This is the floor of a children's book trolley. Books stand on it and the casters are fixed beneath it. Datum: centre of its upper face; x to the right, y to the rear, z up.

- Sides: inner faces at x = ±260, with 8 mm holes 11 deep at y = −96, 0 and 96, z = −7.5.
- Front and back panels: rebates 15 high and 10 deep, ending at y = ±190.5, glued on.
- Three dividers, 15 thick, stand at y = −94, 0 and 94. Each has 8 mm holes, 22 deep, in its foot at x = ±160.
- Dowels for all holes: 8 × 30.
- Four swivel casters: plate 38 × 38 × 2, holes on a 28 mm square, 4 × 13 screws. Their places are free, but the trolley must resist tipping when a child leans on an edge.
- Load: 300 N of books; up to 500 N at one caster.
- No screw tip may reach the books.
- Dry rooms, wiped with a damp cloth. 300 a year.

The neighbours fix a flat panel of 520 × 381 mm, and the rebates make it 15 mm thick. I rout it from beech multiplex, which holds screws in its face and dowels in its edge, and lacquer it against the damp cloth.

Tipping decides where the casters go: as near the corners as the screws allow. I keep the screws 10 mm from the edges, 2.5 times their diameter, and those edges are glued to other panels. The pivots land at x = ±236, y = ±166.5. The screws reach 13 − 2 = 11 mm into the wood. Pilots of 2.8 mm, 12 deep, leave 3 mm under the books.

The six divider holes in the upper face are 11 mm deep, so 4 mm of wood remains. The three holes in each end are 22 mm deep. A 30 mm dowel seated 11 mm in the side takes 19 of that and leaves 3 mm for glue.

CAD program (OpenSCAD, mm):

```openscad
// Bottom. Underside up.

$fn = 96;

WIDTH = 550;
PLY = 15;                               // beech multiplex, within 0.5
POCKET = 79;                            // clear, front to back
REBATE = 10;                            // the bottom runs this far under front and back
LOW = 1;
MIDDLE = 2;
HIGH = 3;
BACK = 4;
DIVIDERS = [LOW, MIDDLE, HIGH];
PITCH = POCKET + PLY;
SPAN = WIDTH - 2 * PLY;
BOTTOM_D = BACK * PITCH - PLY + 2 * REBATE;     // one flat bottom for all pockets
GRID = 32;
DOWEL_HOLE = 8;
FACE_DEPTH = 11;                        // a dowel seats in the face hole
EDGE_DEPTH = 22;                        // the edge hole has room for glue
FOOT_DOWELS = [-5 * GRID, 5 * GRID];    // along a divider's lower edge
BOTTOM_DOWELS = [-3 * GRID, 0, 3 * GRID];       // along each end of the bottom
PLATE_PITCH = 28;
PILOT_D = 2.8;
PILOT_DEPTH = 12;
SCREW_INSET = 10;                       // from the bottom's glued edges: a wide stance against tipping
CASTER_INSET = SCREW_INSET + PLATE_PITCH / 2;
CASTERS = [for (j = [-1, 1], i = [-1, 1]) [i * (SPAN / 2 - CASTER_INSET), j * (BOTTOM_D / 2 - CASTER_INSET)]];
PLATE_HOLES = [for (j = [-1, 1], i = [-1, 1]) [i * PLATE_PITCH / 2, j * PLATE_PITCH / 2]];
PILOTS = [for (c = CASTERS, p = PLATE_HOLES) c + p];
EPS = 0.01;

function row_y(row) = (row - MIDDLE) * PITCH;

FLOOR_DOWELS = [for (row = DIVIDERS, x = FOOT_DOWELS) [x, row_y(row)]];

// Blind hole, down from its mouth at the origin.
module hole(d, depth) {
    translate([0, 0, -depth])
        cylinder(d = d, h = depth + EPS);
}

module bottom() {
    difference() {
        translate([-SPAN / 2, -BOTTOM_D / 2, 0])
            cube([SPAN, BOTTOM_D, PLY]);

        for (p = PILOTS)
            translate([p.x, p.y, PLY])
                hole(PILOT_D, PILOT_DEPTH);

        for (p = FLOOR_DOWELS)
            translate([p.x, p.y, 0])
                rotate([180, 0, 0])
                    hole(DOWEL_HOLE, FACE_DEPTH);

        // Dowel holes in the ends, along the middle of the thickness.
        for (end = [-1, 1], y = BOTTOM_DOWELS)
            translate([end * SPAN / 2, y, PLY / 2])
                rotate([0, end * 90, 0])
                    hole(DOWEL_HOLE, EDGE_DEPTH);
    }
}

bottom();
```
